The work floor of our wet blast cabinet is made of lift-out panels. This one is the left rear quarter.

Take the middle of the floor as datum. Beams 60 mm wide, all level, run across at 0 and 713 mm back, and between them front to back at 0 and 440 mm to the left. Neighbouring panels meet this one along both centre lines and share those beams. To the left and rear there is 747 mm to the walls. From 10 mm above the beams these carry 6 mm of rubber lining. On the rear wall, nuts stand out 20 mm at 30 mm above the beams, and a water spout stands out 42 mm at 86 mm above them.

Castings of up to 250 kg stand anywhere on it, on bases of 300 x 300 mm or more. Slurry must run through freely, while dropped bolts over 15 mm should stay on top. One person lifts the panel out to clean the sump, so keep it under 25 kg. It is blasted daily. We build 40 cabinets a year.

With beams this close a flat plate is enough, and it has no ribs to trap bead. I use stainless 304, 6 mm thick and 738 mm square, which leaves 2 mm between panels and 2 mm to the linings. The nuts and the spout on the rear wall overhang the panel's rear edge by 12 and 34 mm, so it can't be lifted straight up. The panel in front comes out first, then this one is drawn 40 mm forward and lifted.

A casting midway between the two front-to-back beams spans a gap of 380 mm. The moment is 1,225 N x (190 − 75) mm = 141 N·m. A 300 mm strip, a quarter of it lost to holes, has 1,350 mm³, which gives 104 MPa. Left of the outer beam, 269 mm of plate rests on the cross beams alone and has to be load-tested.

The drain holes are 14 mm, staggered at a pitch of 32 mm, so a 15 mm bolt stays on top. A solid border of at least 26 mm is left round the edge. About 70 of the 513 holes lie over the rear beam and the outer front-to-back beam, which close them, so about 14% of the area is left to drain. Two slots of 32 x 110 mm with rounded corners take a gloved hand each, and no drain hole comes close to them. A dropped bolt can still fall through these two.

Holes and slots open about 16% of the area and bring the panel to 22 kg. A laser cuts everything in one set-up without tooling.

The model, in CadQuery:

```python
"""Left rear floor."""

import math
import cadquery as cq

PANEL = 738
PANEL_T = 6
PERFORATION = 14
PERFORATION_PITCH = 32
NOTCH_RIM = 20
HAND_HOLE, HAND_HOLE_AT = (32, 110), (295, 150)  # two to lift each panel by


def floor_panel():
    """A perforated lift-out panel about its middle."""
    field, rise = PANEL / 2 - PERFORATION_PITCH, PERFORATION_PITCH * math.sin(math.radians(60))
    count = int(field / rise)
    grid = [((i + j % 2 / 2) * PERFORATION_PITCH, j * rise) for j in range(-count, count + 1) for i in range(-count, count + 1)]
    (u, v), (wide, long) = HAND_HOLE_AT, HAND_HOLE

    def clear(x, y):
        return abs(abs(x) - u) >= wide / 2 + NOTCH_RIM or abs(y - v) >= long / 2 + NOTCH_RIM

    holes = [(x, y) for x, y in grid if abs(x) <= field and clear(x, y)]
    grips = (
        cq.Workplane("XY")
        .pushPoints([(-u, v), (u, v)])
        .rect(wide, long)
        .extrude(PANEL_T)
        .edges("|Z")
        .fillet(12)
    )
    return (
        cq.Workplane("XY")
        .rect(PANEL, PANEL)
        .pushPoints(holes)
        .circle(PERFORATION / 2)
        .extrude(PANEL_T)
        .cut(grips)
    )


result = floor_panel()
```
